A robot vacuum of 4.2 kg meets furniture at 0.3 m/s, or 0.19 J, and this front bumper must take the touch from ahead or either side and pass it to switches behind by moving 4 mm back or 2 mm sideways. With heights from the floor and radii from the bumper's own centre, the fixed shell behind reaches 156 mm and its flange 162 to 164 mm with the top at 72.2 mm; a carrier ring, top face at 23.2 mm, has screw holes on radius 169.3 mm at 28, 55 and 86° to each side; an obstacle sensor looks ahead through a 64 × 29 mm pane centred at 52.5 mm, and a wall sensor looks out to the right through 16 × 7 mm, 25 mm ahead of the centre at 48 mm. It must start no lower than 20 mm, to pass thresholds, and stay below 81 mm and within radius 180 mm; 300,000 are made a year.

The bumper has to feel a touch at the robot's widest point, so it wraps about 92° to each side of the nose. It is moulded in ABS, which is tough enough for small knocks and gives a good visible face. The wall is about 2.1 mm, with a thicker band standing some 0.8 mm proud along the lowest 10 mm, so that an upright wall touches it first.

At the top a lip slopes inward to radius 161 mm. It passes 0.3 mm over the shell's flange, which keeps the bumper from sagging, and still leaves about 5 mm to the shell for the 4 mm stroke.

Six columns of 4.4 mm stand over the carrier ring's holes, with 1.7 mm pilots for thread-forming screws. The field round the pane is sunk 0.6 mm, and a narrow frame 0.4 mm more, so that about 1.1 mm of wall remains at the opening. Slides in the mould form this field and the wall sensor's opening.

The part in FreeCAD (millimetres):

```python
"""Bumper. The origin lies on the floor under the bumper's own centre; -y is ahead, +x is the robot's left."""

import math
import FreeCAD as App
import Part
from FreeCAD import Vector

WALL = 2
DRAFT = 0.6
FILLET = WALL / 2
PILOT_S = 1.7
SIDES = (1, -1)  # left, right
RADIUS = 175
NOSE = -3  # y of the bumper's centre, measured from the robot's wheel axle
BUMPER_FOOT, BUMPER_TOP, BAND_TOP = 20, 80, 30
BUMPER_ARC = 92
BUMPER_SECTION = [(172.2, BUMPER_FOOT), (173.6, BUMPER_FOOT), (RADIUS, 21.6), (174.9, BAND_TOP - 0.6), (174.2, BAND_TOP + 0.8), (173.7, 74.5), (172, BUMPER_TOP - 0.3),
                  (171.4, BUMPER_TOP), (170.4, BUMPER_TOP - 0.2), (168, 77.5), (165, 75.8), (161, 74.5), (161, 72.5), (165.7, 73.9), (169.1, 75.8), (170.4, 76.6), (171.6, 74)]
COLUMNS, COLUMN_R, COLUMN_D = [s * a for a in (28, 55, 86) for s in SIDES], 169.3, 4.4
STRIP = (20.4, 23.2)
WINDOW_W, WINDOW_H, WINDOW_Z, WINDOW_CORNER = 64, 29, 52.5, 4
FIELD_TOP, FIELD_HALF, FIELD_FOOT_HALF, FIELD_DEPTH = 70.5, 37, 61, 0.6  # the sunk field round the window
WALL_EYE = (-28, 48)  # the wall sensor's opening: y, measured from the wheel axle too, and z

ORIGIN, UP = Vector(0, 0, 0), Vector(0, 0, 1)


def outline(*corners):
    """A face from its corners, each given as x, y and corner radius."""
    points = [Vector(x, y, 0) for x, y, r in corners]
    ends, arcs = [], []
    for i, (x, y, r) in enumerate(corners):
        p = points[i]
        if not r:
            ends.append((p, p))
            arcs.append(None)
            continue
        a = (points[i - 1] - p).normalize()
        b = (points[(i + 1) % len(points)] - p).normalize()
        half = a.getAngle(b) / 2
        start, end = p + a * (r / math.tan(half)), p + b * (r / math.tan(half))
        middle = p + (a + b).normalize() * (r / math.sin(half) - r)
        ends.append((start, end))
        arcs.append(Part.Arc(start, middle, end).toShape())
    edges = []
    for i, arc in enumerate(arcs):
        edges.append(Part.LineSegment(ends[i - 1][1], ends[i][0]).toShape())
        if arc:
            edges.append(arc)
    return Part.Face(Part.Wire(edges))


def oblong(length, width, r=0, at=(0, 0)):
    x, y = length / 2, width / 2
    return outline(*[(at[0] + i * x, at[1] + j * y, r) for i, j in ((-1, -1), (1, -1), (1, 1), (-1, 1))])


def on_rim(r, angle, z=0):
    """The point at this angle from straight ahead, positive to the left."""
    a = math.radians(angle - 90)
    return Vector(r * math.cos(a), r * math.sin(a), z)


def prism(face, start, end, plane):
    """The face drawn from start to end along the plane's normal."""
    solid = face.translated(Vector(0, 0, start)).extrude(Vector(0, 0, end - start))
    return solid.transformed(App.Placement(ORIGIN, plane).toMatrix())


SIDE = App.Rotation(Vector(1, 1, 1), 120)  # sketch in y and z, drawn along +x
FRONT = App.Rotation(Vector(1, 0, 0), 90)  # sketch in x and z, drawn along -y


def field_outline():
    foot, knee = BAND_TOP + 0.8, FIELD_FOOT_HALF - 7
    half = [(FIELD_FOOT_HALF + 2, foot, 0), (knee, foot + 8, 25), (FIELD_HALF, FIELD_TOP, 11)]
    return outline(*half, *[(-x, z, r) for x, z, r in half[::-1]])


def window_cutters(depth=FIELD_DEPTH):
    skin = Part.makeCone(174.2 - depth, 173.7 - depth, 74.5 - BAND_TOP, Vector(0, 0, BAND_TOP))
    field = prism(field_outline(), 150, 200, FRONT).cut(skin)
    return [field, prism(oblong(WINDOW_W, WINDOW_H, WINDOW_CORNER, (0, WINDOW_Z)), 165, 200, FRONT)]


def window_bevel():
    """A frame round the window, sunk once more."""
    frame = prism(oblong(WINDOW_W + 2.4, WINDOW_H + 2.4, WINDOW_CORNER + 1.2, (0, WINDOW_Z)), 165, 200, FRONT)
    return window_cutters(FIELD_DEPTH + 0.4)[0].common(frame)


def wall_eye():
    return prism(oblong(16, 7, 3, (WALL_EYE[0] - NOSE, WALL_EYE[1])), -166, -200, SIDE)


def behind_bumper():
    """Trims the bumper's two ends, with draft."""
    top, foot = BUMPER_TOP + 1, BUMPER_FOOT - 1
    y = on_rim(RADIUS, BUMPER_ARC).y - 0.3
    lean = (top - foot) * math.tan(math.radians(DRAFT))
    return prism(outline((y + lean, foot, 0), (200, foot, 0), (200, top, 0), (y, top, 0)), -200, 200, SIDE)


def column(angle):
    height = 76.5 - STRIP[1]
    r = COLUMN_D / 2
    return Part.makeCone(r, r + height * math.tan(math.radians(0.5)), height, on_rim(COLUMN_R, angle, STRIP[1]))


def rib(angle):
    """Ties a column to the bumper's wall."""
    grow = (75 - STRIP[1]) * math.tan(math.radians(0.5))
    x, near, far = 0.6, 171.6 - 1.1, 171.6 + 1.1
    solid = Part.makeWedge(-x, STRIP[1], near, near - grow, -x - grow, x, 75, far, far + grow, x + grow)
    solid.rotate(ORIGIN, Vector(1, 0, 0), 90)
    solid.rotate(ORIGIN, UP, angle)
    return solid


section = [Vector(r, 0, z) for r, z in BUMPER_SECTION]
bumper = Part.Face(Part.makePolygon(section + section[:1])).revolve(ORIGIN, UP, 2 * (BUMPER_ARC + 1))
bumper.rotate(ORIGIN, UP, -BUMPER_ARC - 1 - 90)
lip = [e for e in bumper.Edges if e.Length > 100 and abs(e.CenterOfMass.z - 76.6) < 0.01]
bumper = bumper.makeFillet(FILLET, lip)  # under the lip

bumper = bumper.fuse([column(a) for a in COLUMNS] + [rib(a) for a in COLUMNS]).removeSplitter()
bumper = bumper.cut([Part.makeCylinder(PILOT_S / 2, 7, on_rim(COLUMN_R, a, STRIP[1])) for a in COLUMNS])
for cutter in [*window_cutters(), wall_eye(), behind_bumper(), window_bevel()]:
    bumper = bumper.cut(cutter)

end = on_rim(RADIUS, BUMPER_ARC).y - 0.2
corner = Vector(-RADIUS, end - 3, BUMPER_TOP - 2.9)
rounding = Part.makeBox(2 * RADIUS, 5, 4.9, corner).cut(Part.makeCylinder(3, 2 * RADIUS, corner, Vector(1, 0, 0)))
bumper = bumper.cut(rounding)  # round top corners

result = bumper.removeSplitter()
Part.show(result)
```
